- Shows the type, serial number and approvals on top of a pluggable network module.
- Sits in a recess 40.7 x 17.0 mm and 0.2 mm deep, with 0.9 mm corner radii, in a nickel-plated metal face.
- A heat sink slides over that face each time the module is plugged in, and must not touch the label.
- The face runs at up to 70 °C, and its heat passes through the label, so thickness counts.
- 100,000 a year, each with its own print.

The heat sink sets the thickness. Self-adhesive polyester (PET) of 0.1 mm in all lies 0.1 mm below the metal face, so the sink passes over without catching an edge. A thicker label would use up that clearance, though it would ease the heat's way, since polyester conducts several times better than the air it replaces.

The outline is 40.5 x 16.8 mm, which leaves 0.1 mm all round for placing it. The 0.8 mm corners follow the recess and give no sharp point to lift. It is die-cut from printed sheet. The remaining air gap costs some cooling, which has to be checked on the warm module.

The model, in OpenSCAD:

```openscad
// Label. x is measured from the end of the module that plugs in; z = 0 is the recess floor.

$fn = 96;

label_x = [21.9, 62.4];
label_w = 16.8;
label_t = 0.1;
label_r = 0.8;

translate([(label_x[0] + label_x[1]) / 2, 0, 0])
    linear_extrude(label_t)
        offset(label_r)
            square([label_x[1] - label_x[0] - 2 * label_r, label_w - 2 * label_r], center = true);
```
